This is one side plate of a three-blade folding knife. Datum: midway between the pivots, Y toward the opening side, mm.

- Pins of 2.46: pivots (±35.5, 0), centre (0, −5.8).
- Back flush with a spring through (−24, −7.6), (−12, −8.3), (0, −8.3), (12, −7.9), (23, −7.2).
- Bolsters cover 4 inboard to 6.5 outboard of each pivot. They are 10.2 wide inboard, centred 1.1 below the pivot, taper 3° a side, and have 1.2 end bulge and 2 corners. They turn up 3° right, 6.5° left.
- Bolster pips, 1.55 × 0.6 high: (38.6, 1.5), (38.9, −3.3), (−38.5, 1.7), (−39.1, −3.1).
- Scale rivets, 1.6 shank: (−27.5, −2), (27.5, −1.8); nothing may project inside.
- Hide blade points at (−31.3, 2.0) and (13.3, 2.7); expose nail nicks from y = 5.
- Centre pin pushes 260 N toward the back, held at the pivots.
- Thickness 1 at most.
- 100,000 a year.

The plate is a beam 71 mm long, loaded in its own plane. With 260 N at mid-span the moment is 260 × 71 / 4 = 4,600 N·mm. At the centre pin hole a 0.8 mm sheet has a net section modulus of about 11.2 mm³, so the strip behind the hole sees roughly 410 MPa. That calls for hard-rolled brass, C260, which also takes solder for the bolsters.

The rim runs 3.2 to 3.8 mm above the pivot line between the bolsters. That covers both points and leaves the nicks clear. The ends follow the bolsters, so they can be dressed together.

The sheet is pierced and blanked in a progressive die. The three pin holes are reamed to 2.5 mm, and the pip holes are 1.6 mm. The 1.7 mm rivet holes have 90° countersinks, 2.4 mm across, on the inside face. They are 0.35 mm deep, under half the sheet, and let the rivet tails finish flush.

CAD program (FreeCAD, mm):

```python
"""Near liner."""

from math import cos, radians, sin, tan
import FreeCAD as App
import Part
from FreeCAD import Vector

RIGHT, LEFT = 1, -1
PIVOT_X = 35.5
PIVOTS = {end: (end * PIVOT_X, 0) for end in (LEFT, RIGHT)}
PIVOT_TO_BACK = 6  # and to each spine, so that an open blade is flush with the back
BACK_RISE = {RIGHT: 6, LEFT: 9.5}  # degrees at each end of the serpentine back
ROWS = [  # x, back, rim
    (-24, -7.6, 3.3), (-12, -8.3, 3.2), (0, -8.3, 3.3), (12, -7.9, 3.5), (23, -7.2, 3.7)]
CENTRE_PIN = (0, -5.8)
RIVETS = [(-27.5, -2), (27.5, -1.8)]
LINER_T = 0.8  # liners and divider
BOLSTER_IN, BOLSTER_OUT = 4, 6.5  # from the pivot to the scale, and to the end
BOLSTER_DROP = 1.1  # its middle line lies below the pivot
BOLSTER_TAPER = 3  # degrees a side
BOLSTER_BULGE, BOLSTER_CORNER_R = 1.2, 2
PIP_HOLE = 1.6
PIPS = [(3.2, side * 2.4 - BOLSTER_DROP) for side in (-1, 1)]
PIN_HOLE = 2.5
RIVET_HOLE = 1.7
RIVET_SINK = 2.4  # countersink inside the liner


def at_end(end, x, y, angle):
    """A point given from a pivot, x outward, in a frame that rises by angle."""
    a = radians(angle)
    return end * (PIVOT_X + x * cos(a) - y * sin(a)), x * sin(a) + y * cos(a)


def bolster_corner(x, side):
    """A point on the bolster's rim (1) or back (-1), x outward from the pivot."""
    half = PIVOT_TO_BACK / cos(radians(BOLSTER_TAPER)) - BOLSTER_DROP - x * tan(radians(BOLSTER_TAPER))
    return x, side * half - BOLSTER_DROP


SEAMS = {end: [at_end(end, *bolster_corner(-BOLSTER_IN, side), BACK_RISE[end] - BOLSTER_TAPER) for side in (-1, 1)] for end in (LEFT, RIGHT)}
STATIONS = [SEAMS[LEFT], *(((x, back), (x, rim)) for x, back, rim in ROWS), SEAMS[RIGHT]]
BACK, RIM = [s[0] for s in STATIONS], [s[1] for s in STATIONS]
PIP_PLACES = [at_end(end, *pip, BACK_RISE[end] - BOLSTER_TAPER) for end in (LEFT, RIGHT) for pip in PIPS]


def spline(points):
    curve = Part.BSplineCurve()
    curve.interpolate([Vector(x, y, 0) for x, y in points])
    return curve.toShape()


def line(start, end):
    return Part.LineSegment(Vector(*start, 0), Vector(*end, 0)).toShape()


def plate(edges):
    return Part.Face(Part.Wire(edges)).extrude(Vector(0, 0, LINER_T))


def holes(places, diameter):
    return [Part.makeCylinder(diameter / 2, LINER_T, Vector(x, y, 0)) for x, y in places]


def handle_end(end):
    """One end of the handle, from its seam outward."""
    nose = BOLSTER_OUT - BOLSTER_BULGE
    corners = [
        bolster_corner(nose, 1),
        bolster_corner(-BOLSTER_IN, 1),
        bolster_corner(-BOLSTER_IN, -1),
        bolster_corner(nose, -1),
    ]
    bulge = Part.Arc(Vector(*corners[3], 0), Vector(BOLSTER_OUT, -BOLSTER_DROP, 0), Vector(*corners[0], 0))
    body = plate([line(a, b) for a, b in zip(corners, corners[1:])] + [bulge.toShape()])
    nose_edges = [
        e for e in body.Edges
        if isinstance(e.Curve, Part.Line) and all(abs(v.X - nose) < 1e-5 for v in e.Vertexes)
    ]
    body = body.makeFillet(BOLSTER_CORNER_R, nose_edges)
    if end == LEFT:
        body = body.mirror(Vector(0, 0, 0), Vector(1, 0, 0))
    body.rotate(Vector(0, 0, 0), Vector(0, 0, 1), end * (BACK_RISE[end] - BOLSTER_TAPER))
    body.translate(Vector(end * PIVOT_X, 0, 0))
    return body


def make_divider():
    middle = plate([
        spline(BACK),
        line(BACK[-1], RIM[-1]),
        spline(RIM[::-1]),
        line(RIM[0], BACK[0]),
    ])
    body = middle.multiFuse([handle_end(LEFT), handle_end(RIGHT)]).removeSplitter()
    return body.cut(holes([CENTRE_PIN, *PIVOTS.values()], PIN_HOLE))


sinks = [
    Part.makeCone(RIVET_SINK / 2, RIVET_HOLE / 2, (RIVET_SINK - RIVET_HOLE) / 2, Vector(x, y, 0))
    for x, y in RIVETS
]
result = make_divider().cut(holes(PIP_PLACES, PIP_HOLE)).cut(holes(RIVETS, RIVET_HOLE)).cut(sinks)
Part.show(result)
```
